A toothed track turns the brush rollers of a pool robot. This wheel closes the outer end of a roller's tube and takes the drive. Distances are outward from the tube's end face.

- Track: 25 mm wide, from 0.5 to 25.5 mm out; belt 4 mm thick, teeth 2.6 mm high inside, lugs 8 mm high outside. Pitch is 8.4 mm at mid belt.
- The axle is 53 mm above the floor. Lugs must clear the floor by 5 mm; otherwise make the wheel as large as possible.
- Tube: bore 58.8 mm at its end, narrowing inward by 0.55° a side, with four slots 8.2 mm wide at the mouth and 10.5 mm deep, which narrow inward by 3° a side. Its own flange guides the track's inner edge.
- A plain bush, 15 mm long, 14 mm outside at its flange and narrowing inward by 1° a side, presses in from outside; its flange seats 22 mm out.
- A fixed rail begins 29 mm out, and its 17 mm boss round the axle 24 mm out.
- Track pull: 187 N at most.
- The tube must flood and drain through the wheel.
- 24,000 a year.

Floor clearance fixes the teeth. With 28 the pitch radius is 37.4 mm, the lugs reach 47.4 mm, and 5.6 mm remains under them. With 29 only 4.2 mm would remain.

A flange of 38.5 mm radius, from 26 to 28 mm out, keeps the track on and stays 1 mm off the rail. It overlaps about 3 mm of the belt's thickness.

An 18 mm long spigot presses into the tube, and four keys carry the torque. The worst pull gives 187 N x 37.4 mm = 7 N m, or about 58 N on each key, which is some 2.5 MPa on its flank.

PP suits constant wetting and this low stress. The wheel is hollow, with seven thin ribs from hub to rim, so that no section is thick. The mould parts at the flange: teeth and spigot in one half, hollow and hub in the other. Seven 6 mm holes through the web let water in and out of the tube.

The model, in CadQuery:

```python
"""End wheel."""

import math
import cadquery as cq

DRAFT, FINE_DRAFT, SHUT_OFF = 1.0, 0.6, 3.0  # degrees a side; the last on the keys, to match the tube's slots
WALL, THIN_WALL = 3.0, 2.5
LEAD_IN = 0.5
BELT = 4
TOOTH_PITCH = 8.4
WHEEL_TEETH = 28
WHEEL_R = WHEEL_TEETH * TOOTH_PITCH / math.tau - BELT / 2
TUBE_FROM, TUBE_TO, TUBE_R, TUBE_DRAFT = 1.7, 199.5, 30, 0.55
FLOOD_D = 6
FLOOD_R = 23.5
WHEEL_W = 28
WHEEL_FLANGE_R = 38.5
WHEEL_FLANGE_T = 2
WHEEL_HUB, SPIGOT_L, KEY_W, KEY_L = 22, 18, 8, 10
BUSH_D = 14
BUSH_FLANGE_D = 20


def lean(height, degrees=DRAFT):
    return abs(height) * math.tan(math.radians(degrees))


def outline(points, grow=0.0):
    """The counterclockwise corners (x, y), offset outward by grow."""
    spots, corners = [cq.Vector(x, y, 0) for x, y in points], []
    for k, spot in enumerate(spots):
        a = (spot - spots[k - 1]).normalized()
        b = (spots[(k + 1) % len(spots)] - spot).normalized()
        reach = grow / (1 + a.dot(b))
        corners.append((spot.x + (a.y + b.y) * reach, spot.y - (a.x + b.x) * reach))
    return corners


def block(length, width, x, z0, z1, draft=DRAFT):
    """A rectangle centred at x, drawn from z0 to z1, narrowing by its draft."""
    slim = 2 * lean(z1 - z0, draft)
    return (
        cq.Workplane("XY", origin=(x, 0, z0))
        .rect(length, width)
        .workplane(offset=z1 - z0)
        .rect(length - slim, width - slim)
        .loft(ruled=True)
    )


def boss(d, z0, z1, draft=FINE_DRAFT):
    """A round of d at z0 that narrows toward z1."""
    cone = cq.Solid.makeCone(
        d / 2,
        d / 2 - lean(z1 - z0, draft),
        abs(z1 - z0),
        pnt=cq.Vector(0, 0, z0),
        dir=cq.Vector(0, 0, math.copysign(1, z1 - z0)),
    )
    return cq.Workplane(obj=cone)


def mouth(d, z, inward, size=LEAD_IN):
    """The lead-in of a bore d whose mouth lies at z."""
    return boss(d + 2 * size, z, z + math.copysign(size + 0.1, inward), 45)


def toothed(teeth, radius):
    """The outline of a track wheel, with a gap toward +y."""
    gap = [(2.5, radius), (1.5, radius - 3), (-1.5, radius - 3), (-2.5, radius)]
    turns = [math.pi / 2 + math.tau * k / teeth for k in range(teeth)]
    return [(r * math.cos(a - w / radius), r * math.sin(a - w / radius)) for a in turns for w, r in gap]


def tube_radius(out):
    return TUBE_R + lean(out - TUBE_FROM, TUBE_DRAFT)


def make_end_wheel():
    outer = tube_radius(TUBE_TO)
    spigot = 2 * (outer - THIN_WALL) + 0.05
    rim = WHEEL_W - WHEEL_FLANGE_T
    teeth = toothed(WHEEL_TEETH, WHEEL_R)

    wheel = cq.Workplane("XY", origin=(0, 0, rim)).circle(WHEEL_FLANGE_R).extrude(WHEEL_FLANGE_T)
    track = (
        cq.Workplane("XY", origin=(0, 0, rim))
        .polyline(outline(teeth, 0.15))
        .close()
        .workplane(offset=-rim)
        .polyline(outline(teeth, 0.15 - lean(rim, FINE_DRAFT)))
        .close()
        .loft(ruled=True)
    )
    wheel = wheel.union(track)
    wheel = wheel.cut(boss(2 * WHEEL_R - 10, WHEEL_W, WALL, 1.2))
    wheel = wheel.union(boss(BUSH_FLANGE_D + 0.8, WALL, WHEEL_HUB, DRAFT))

    rib = block(2 * (WHEEL_R / 2 - 7.2), 1.8, WHEEL_R / 2 + 2.5, WALL, WHEEL_HUB - 6, FINE_DRAFT)
    for k in range(7):
        wheel = wheel.union(rib.rotate((0, 0, 0), (0, 0, 1), 360 * k / 7))

    wheel = wheel.union(boss(spigot, 0, -SPIGOT_L, TUBE_DRAFT))  # spigot and keys in the brush tube
    key = block(3.2, KEY_W, outer - 1.8, 0, -KEY_L, SHUT_OFF)
    for k in range(4):
        wheel = wheel.union(key.rotate((0, 0, 0), (0, 0, 1), 90 * k))

    wheel = wheel.cut(boss(spigot - 2 * THIN_WALL, -SPIGOT_L, 0))
    wheel = wheel.cut(boss(BUSH_D, WHEEL_HUB, 0, DRAFT))
    wheel = wheel.cut(mouth(BUSH_D, WHEEL_HUB, -1))

    # they flood and drain the tube
    floods = cq.Workplane("XY").polarArray(FLOOD_R, 180 / 7, 360, 7).circle(FLOOD_D / 2).extrude(WALL)
    return wheel.cut(floods)


result = make_end_wheel()
```
